- Each of an extruder's two parallel screws is a core shaft with loose elements pushed onto it. This part closes the front end and holds the elements on.
- Datum: the last element's front face, on the screw's axis; z runs toward the die.
- The core ends at z −1.5. An M6 hole in it, of either hand, reaches to z −18.
- The element's face is two-lobed, 13.7 mm across its roots and 21.7 across its tips, with a hexagonal bore 10 mm across flats.
- The other screw's axis is 18 mm away. The melt passage ahead is 22 mm high and narrows from 40 to 36 mm in width by z 14; a screen follows at z 36.
- Seen from the die the screws turn clockwise, up to 600 rpm, in melt at 300 °C and up to 300 bar.
- It is removed whenever elements are rearranged.
- 80 a year.

The melt drags on the tip against the screw's rotation, which would undo a normal thread. The M6 thread is therefore left-handed, and the drag tightens it. It holds in the core over about 11 mm.

The shoulder seats on the element, not on the core, which ends 1.5 mm short; so the tip really clamps the stack. The shoulder is 13.7 mm in diameter, the same as the element's root, and leaves no step in the grooves. Melt at 300 bar presses it on with 147 mm² × 30 N/mm² = 4.4 kN. On the 61 mm² around the hexagon that is 72 N/mm².

A cone 8 mm long lets the melt close in behind the screw instead of standing on a flat end. The tip is 14 mm long and ends 22 mm before the screen.

Two flats, 11 mm apart, take a spanner. They start 2 mm above the seat, which stays fully round. The tip is turned from 34CrNiMo6, which keeps its strength at 300 °C.

CAD program (CadQuery, mm):

```python
"""Screw tip."""

import cadquery as cq

SCREW_CENTRES = 18
SCREW_D = 21.7
SCREW_GAP = 0.3
FLANK_R = SCREW_CENTRES - SCREW_GAP
ROOT_D = 2 * FLANK_R - SCREW_D


def make_screw_tip():  # left-hand thread, which the melt's drag tightens
    section = [(0, -14), (4.6, -14), (6, -13.3), (6, -2), (4.6, -2), (4.6, 0), (ROOT_D, 0), (ROOT_D, 6), (2, 14), (0, 14)]
    body = (
        cq.Workplane("XZ")
        .polyline([(d / 2, z) for d, z in section])
        .close()
        .revolve(360, (0, 0, 0), (0, 1, 0))
    )
    flats = (
        cq.Workplane("XY", origin=(0, 0, 2))
        .pushPoints([(s * (5.5 + 8) / 2, 0) for s in (-1, 1)])
        .rect(8 - 5.5, ROOT_D)
        .extrude(14 - 2)
    )
    return body.cut(flats)


result = make_screw_tip()
```
